- Keeps two bearings in their seat, at the foot of a lifting screw.
- The bearings, 22 mm outside, lie flush with the face of a round aluminium boss, 40 mm across. That face is the datum.
- The boss has four M3 threads, 7 mm deep, on a 31 mm circle at 45°.
- Only the outer ring may be touched. A 12 mm spacer turns with the screw in the middle.
- Upward pull on the bearings, when the lift is driven down onto an obstacle: up to 720 N.
- Room: 15 mm above the face, where the lifting nut's screws arrive at the bottom of the stroke. Three 5 mm rods stand 46 mm from the axis.
- Five a year.

This is a flat ring in bending. It rests on the outer bearing ring near 10 mm radius and is held by screws at 15.5 mm, so 720 N acts on a lever of 5.5 mm. Spread over 63 mm of circumference, that is 63 N mm per mm of width, or 24 MPa in a 4 mm plate.

The bore is 18 mm. It covers the outer 2 mm of the bearing and leaves 3 mm all round the turning spacer. The outside follows the boss at 40 mm.

Four countersunk M3 x 10 screws lie flush and enter the boss by 6 mm, so the retainer uses 4 of the 15 mm above it. The ring is laser cut from 4 mm 6061-T6 sheet and then countersunk; no face needs turning.

The part in FreeCAD (millimetres):

```python
"""Bearing retainer."""

import math
import FreeCAD as App
import Part
from FreeCAD import Vector

CLEAR = {2: 2.4, 3: 3.4, 4: 4.5, 5: 5.5, 6: 6.6, 8: 9, 12: 13}  # ISO 273, medium; M12 fine
SUNK = 2.24  # ISO 10642: head over thread
LIFT_BOSS_D = 40
RETAINER_PCD = 31
BEARING_LIP_D = 18
FRAME_T = 4


def polar(radius, angle):
    return radius * math.cos(math.radians(angle)), radius * math.sin(math.radians(angle))


def circle_of(count, pcd, start=45):
    return [polar(pcd / 2, start + 360 * k / count) for k in range(count)]


def drill(shape, places, d, depth):
    for p in places:
        shape = shape.cut(Part.makeCylinder(d / 2, depth, p - Vector(0, 0, depth)))
    return shape


def countersink(shape, places, d, depth):
    shape = drill(shape, places, CLEAR[d], depth)
    height = (SUNK - 1) * d / 2
    for p in places:
        shape = shape.cut(Part.makeCone(d / 2, SUNK * d / 2, height, p - Vector(0, 0, height)))
    return shape


RETAINER_SCREWS = circle_of(4, RETAINER_PCD)


def make_bearing_retainer():
    retainer = Part.makeCylinder(LIFT_BOSS_D / 2, FRAME_T)
    retainer = drill(retainer, [Vector(0, 0, FRAME_T)], BEARING_LIP_D, FRAME_T)
    return countersink(retainer, [Vector(x, y, FRAME_T) for x, y in RETAINER_SCREWS], 3, FRAME_T)


result = make_bearing_retainer()
Part.show(result)
```
